Under a rotary mower's deck, the engine's crankshaft drives a flat blade holder. This part connects them. Heights are from the holder's upper face.
- Shaft: 25.4 mm, with a 6.35 mm square key.
- Holder: 10 mm plate, about 100 mm wide at its middle, with four 11 mm holes on a 72 mm circle for M10 bolts from below.
- A belt pulley's lower face is at 36 mm. A screw in the shaft's end clamps holder, this part and pulley together.
- A guard tray's underside is at 22.5 mm, with a 53 mm opening round the shaft.
- Torque 30 N m at 2,300 rpm, with shocks when blades hit stones.
- Wet clippings; 400 a year.

The part has to be wide at the holder and narrow through the guard, so it is a flanged sleeve, turned from C45, which also gives strong threads for the M10 bolts.

The sleeve is 45 mm across, 4 mm clear of the tray's opening all round, and leaves 6.4 mm of steel outside the keyway. Its 36 mm length fills the space between holder and pulley, so the end screw clamps metal to metal. The key carries 30 / 0.0127 = 2,360 N, and the keyway runs right through for broaching.

The flange is 98 mm across, which leaves 8 mm outside the tapped holes. At 12 mm thick it gives the bolts one diameter of thread, and it stays 10.5 mm below the tray. A 3 mm fillet joins it to the sleeve, where shocks from the blades bend it.

The part in build123d (millimetres):

```python
"""Blade hub."""

from math import cos, radians, sin
from build123d import *

Z = Vector(0, 0, 1)
CRANK_D = 25.4
CRANK_KEY = (6.35, 6.35, 54)
PULLEY_Z = 188
HOLDER_Z, HOLDER_T, HOLDER_BOLT_R, BLADE_HUB_D, BLADE_FLANGE_D, BLADE_FLANGE_T = 142, 10, 36, 45, 98, 12


def polar(r, angle, about=(0, 0)):
    return about[0] + r * cos(radians(angle)), about[1] + r * sin(radians(angle))


def outline(corners, plane=Plane.XY):
    """A sketch through corners (u, v), or (u, v, radius) where one is rounded."""
    with BuildSketch() as sketch:
        area = sum(a[0] * b[1] - a[1] * b[0] for a, b in zip(corners, [*corners[1:], corners[0]]))
        Polygon(*(p[:2] for p in (corners if area > 0 else corners[::-1])), align=None)
        for p in corners:
            if len(p) > 2 and p[2]:
                fillet(sketch.vertices().sort_by_distance((*p[:2], 0))[0], p[2])
    return plane * sketch.sketch


def block(xs, ys, zs, r=0, mode=Mode.ADD):
    """An upright block between these limits, its corners rounded to r."""
    (x0, x1), (y0, y1) = sorted(xs), sorted(ys)
    extrude(outline([(x0, y0, r), (x1, y0, r), (x1, y1, r), (x0, y1, r)], Plane.XY.offset(min(zs))), abs(zs[1] - zs[0]), dir=Z, mode=mode)


def bosses(plane, spots, d, start, end, mode=Mode.ADD):
    """Round bosses from start to end along the plane's normal."""
    with BuildSketch(plane.offset(min(start, end))) as sketch:
        with Locations(*spots):
            Circle(d / 2)
    extrude(sketch.sketch, abs(end - start), dir=plane.z_dir, mode=mode)


def holes(plane, spots, d, start=-10, end=10):
    bosses(plane, spots, d, start, end, Mode.SUBTRACT)


def turned(profile, mode=Mode.ADD):
    """Revolves the corners (r, z) about the z axis."""
    revolve(outline(profile, Plane.XZ), Axis.Z, mode=mode)


def keyway(shaft, key, z0, z1):
    """A hub's keyway toward +x."""
    block((0, keyway_depth(shaft, key)), (-key[0] / 2, key[0] / 2), (z0, z1), mode=Mode.SUBTRACT)


def keyway_depth(shaft, key):
    return round(shaft / 2 + key[1] / 2 + 0.2, 1)


HOLDER_BOLTS = [polar(HOLDER_BOLT_R, 45 + 90 * k) for k in range(4)]
BLADE_HUB_LENGTH, BLADE_HUB_FILLET = PULLEY_Z - HOLDER_Z - HOLDER_T, 3

r, sleeve, flange, top = CRANK_D / 2, BLADE_HUB_D / 2, BLADE_FLANGE_D / 2, BLADE_HUB_LENGTH
with BuildPart() as part:
    turned([(r, 0.5), (r + 0.5, 0), (flange, 0), (flange, BLADE_FLANGE_T), (sleeve, BLADE_FLANGE_T, BLADE_HUB_FILLET), (sleeve, top), (r + 0.5, top),
            (r, top - 0.5)])
    keyway(CRANK_D, CRANK_KEY, 0, top)
    holes(Plane.XY, HOLDER_BOLTS, 10, 0, BLADE_FLANGE_T)

result = part.part
```
